This is the base and rear wall of a freezer drawer that holds 2 kg of conical tubes, tips down, on a wire mesh of 394 × 128 mm. Measure from the drawer's underside and front face. It slides between shelf flanges 137.2 mm apart and stops against a panel at 416.4 mm. A front wall, 131 mm wide, stands on its floor with a foot 15 mm deep. A tube plate with its top at 86 mm ends at 413.4 mm and needs holding there. Mid-length posts stand against the inside of its sides, 66.9 mm from the centre line. Rails overhead, from 59.2 mm outwards and 87.9 mm up, must catch the tail when the drawer is pulled out. Their webs, 68.4 mm from the centre line, reach down to 73.7 mm. The drawer should enter its frame from 3 mm off centre. Wash water must drain, but no tip may poke through. Need: 3,000 a year, for -86 °C.

One laser-cut blank of 0.6 mm stainless 304, folded on the press brake, gives the floor, two sides and the rear wall. At 135 mm wide it has 1.1 mm of play a side. The sides are 16.5 mm high, enough to weld the posts to.

The rear wall ends in a 15 mm lip that lies on the tube plate. The same lip passes 1.3 mm under the rails and bears against them when the front drops.

The last 6 mm of each side toes in at 20°, about 2 mm. With the side play, that finds the shelf flanges from 3 mm off. The rear wall and its lip are 130 mm wide, which clears the rails' webs from 3.4 mm off. At 131 mm, the front wall's width, they would clear them only from 2.9 mm, 0.1 mm short of the need. The toes are folded first, so the floor is notched to 128 mm at the rear fold to let its punch pass between them.

The floor runs on under the mesh. Eighteen slots, 40 mm long and only 2 mm wide, drain it without letting a tip through. The sides start 3 mm behind the face, clear of the front wall's fold.

The part in FreeCAD (millimetres):

```python
"""Tray. Floor, two low sides and the rear wall."""

from math import cos, radians, sin, tan

import FreeCAD as App
import Part
from FreeCAD import Vector

PANEL_T = 0.6
LENGTH = 417
PLATE_Z = 86  # top of the hole plate, from the drawer's underside
CORNER_R = 1.5  # on corners that a hand meets
DRAWER_L, DRAWER_W = LENGTH - PANEL_T, 135
WALL_W, WALL_LIP = 130, 15  # the rear wall; clears the rails' webs from 3 mm off centre
END_GAP = 3  # relief beside the walls' folds
TRAY_SIDE = 16.5
SIDE_END, TOE_KNEE = DRAWER_L - 8.5, DRAWER_L - 7.5  # the sides' folds end, and their tips toe in
TOE_L, TOE_ANGLE, TOE_Z = 6, 20, 3  # the lead-in to the frame
TAIL_W, TAIL_R = 128, 1  # the rear wall's fold, notched so that its punch passes between the toes
DRAIN_L, DRAIN_W, DRAIN_PITCH = 40, 2, 48  # slots in the floor, narrower than a tube's tip; their pitch
DRAIN_SPAN, DRAIN_X = 102, 400  # between the side rows; the rear row
DRAIN_COUNT = 8, 2  # along a side; across the rear

Y, Z = Vector(0, 1, 0), Vector(0, 0, 1)


def strip(corners, t):
    """Section of a folded sheet, from the corners of its middle line."""
    radius = 1.5 * t
    corners = [Vector(x, y, 0) for x, y in corners]
    ways = [(b - a).normalize() for a, b in zip(corners, corners[1:])]
    lines, starts, ends = [], [], []
    for offset in (-t / 2, t / 2):
        start = corners[0] + Z.cross(ways[0]) * offset
        starts.append(start)
        for corner, a, b in zip(corners[1:], ways, ways[1:]):
            half = a.getAngle(b) / 2
            setback = radius * tan(half)
            inward = (b - a).normalize()
            centre = corner + inward * (radius / cos(half))
            first = corner - a * setback + Z.cross(a) * offset
            last = corner + b * setback + Z.cross(b) * offset
            middle = centre - inward * centre.distanceToPoint(first)
            lines += [Part.LineSegment(start, first), Part.Arc(first, middle, last)]
            start = last
        end = corners[-1] + Z.cross(ways[-1]) * offset
        ends.append(end)
        lines.append(Part.LineSegment(start, end))
    lines += [Part.LineSegment(*starts), Part.LineSegment(*ends)]
    edges = Part.sortEdges([line.toShape() for line in lines])[0]
    return Part.Face(Part.Wire(edges))


def channel(width, depth, t):
    """Section of a channel that lies on its back, by its outside sizes."""
    side = (width - t) / 2
    return strip([(-side, depth), (-side, t / 2), (side, t / 2), (side, depth)], t)


def drains():
    r, z = DRAIN_W / 2, -PANEL_T
    x = DRAIN_L / 2 - r
    outline = [
        Part.LineSegment(Vector(-x, -r, z), Vector(x, -r, z)),
        Part.Arc(Vector(x, -r, z), Vector(x + r, 0, z), Vector(x, r, z)),
        Part.LineSegment(Vector(x, r, z), Vector(-x, r, z)),
        Part.Arc(Vector(-x, r, z), Vector(-x - r, 0, z), Vector(-x, -r, z)),
    ]
    slot = Part.Face(Part.Wire([line.toShape() for line in outline])).extrude(Vector(0, 0, 2 * PANEL_T))
    across = slot.rotated(Vector(), Z, 90)
    slots = []
    for i in range(DRAIN_COUNT[0]):
        along = DRAWER_L / 2 + (i - (DRAIN_COUNT[0] - 1) / 2) * DRAIN_PITCH
        for y in (-DRAIN_SPAN / 2, DRAIN_SPAN / 2):
            slots.append(slot.translated(Vector(along, y, 0)))
    for i in range(DRAIN_COUNT[1]):
        slots.append(across.translated(Vector(DRAIN_X, (i - (DRAIN_COUNT[1] - 1) / 2) * DRAIN_PITCH, 0)))
    return slots


# The floor runs on under the mesh and carries the tips that drop through it
t, toe = PANEL_T, radians(TOE_ANGLE)
rear, top, side = DRAWER_L - t / 2, PLATE_Z + t / 2, (DRAWER_W - t) / 2
section = strip([(END_GAP, t / 2), (rear, t / 2), (rear, top), (DRAWER_L - WALL_LIP, top)], t)
section.Placement = App.Placement(Vector(0, WALL_W / 2, 0), App.Rotation(Vector(1, 0, 0), 90))
tray = section.extrude(Vector(0, -WALL_W, 0))

notch = Part.makeBox(2 * (DRAWER_L - SIDE_END), TAIL_W, TOE_Z, Vector(SIDE_END, TAIL_W / 2, 0))
notch = notch.makeFillet(TAIL_R, [e for e in notch.Edges if abs(e.CenterOfMass.z - TOE_Z / 2) < 1e-6])
tray = tray.cut([notch, notch.mirror(Vector(), Y)])

section = channel(DRAWER_W, TRAY_SIDE, t)
section.Placement = App.Placement(Vector(END_GAP, 0, 0), App.Rotation(Vector(1, 1, 1), 120))  # XY to YZ
sides = section.extrude(Vector(SIDE_END - END_GAP, 0, 0))
front_tops = [
    e for e in sides.Edges
    if abs(e.CenterOfMass.x - END_GAP) < 1e-6 and abs(e.CenterOfMass.z - TRAY_SIDE) < 1e-6
]
sides = sides.makeFillet(CORNER_R, front_tops)

section = strip([(SIDE_END, side), (TOE_KNEE, side), (TOE_KNEE + TOE_L * cos(toe), side - TOE_L * sin(toe))], t)
tip = section.translated(Vector(0, 0, TOE_Z)).extrude(Vector(0, 0, TRAY_SIDE - TOE_Z))
tray = tray.multiFuse([sides, tip, tip.mirror(Vector(), Y)]).removeSplitter()
tray = tray.cut(drains())

result = tray
Part.show(result)
```
